A floodlight mast needs 50,000 top members a year, each sliding in a tube of 30.4 mm bore and 605 mm length whose mouth is the datum. Raised, it must hold the flange of a bar plug at least 470 mm above the mouth; a stop ring of 25.1 mm bore clips to its foot, with two opposed 6.2 mm pips 74 mm below the mouth and its end 6 mm lower, while a guide of 25.6 mm bore and a split grip ring steady it at the mouth. The plug has a 35 mm shank of 23.1 mm with ribs 23.5 mm across, and a 4 mm cross rivet 15 mm below its flange, in line with the pips, whose heads land on a collar 25.5 mm above the mouth when the mast is lowered; the bar brings 5.2 N m of bending and tugs of 200 N, outdoors.

Welded S235 tube of 25 × 0.8 mm, bought with its inside bead scarfed so that the plug's shank can enter, fits both ends: its 23.4 mm bore lets the plug's ribs press by 0.05 mm a side, and its coated outside of 25.14 mm runs in the guide with 0.23 mm a side.

The length is 600 mm. Raised, 518 mm stands above the mouth and 82 mm stays inside. Lowered by 474 mm, until the rivet's heads land, the foot is 556 mm down and still inside the outer tube.

The pips get two 7 mm holes 8 mm above the foot, which leaves 4.5 mm of steel below them and room for the coat. Two 4.2 mm holes, 15 mm below the top, take the rivet. They are the weakest section under the bar: 5,200 / 277 mm³ = 19 MPa. The ends stay plain, so the tube is only sawn, drilled in a jig and powder coated.

CAD program (CadQuery, mm):

```python
"""Top tube. Z runs up from its foot, which is 82 mm below the outer tube's mouth when raised."""

import cadquery as cq

TOP_D = 25
TOP_L = 600
TUBE_WALL = 0.8
CROSS_DROP = 15
CROSS_HOLE = 4.2
PIP_HOLE = 7
TOP_STOP = 8
TOP_HOLES = [(TOP_STOP, PIP_HOLE), (TOP_L - CROSS_DROP, CROSS_HOLE)]

tube = cq.Workplane("XY").circle(TOP_D / 2).circle(TOP_D / 2 - TUBE_WALL).extrude(TOP_L)

for z, hole in TOP_HOLES:
    tube = tube.cut(
        cq.Workplane("YZ").center(0, z).circle(hole / 2).extrude(TOP_D, both=True)
    )

result = tube
```
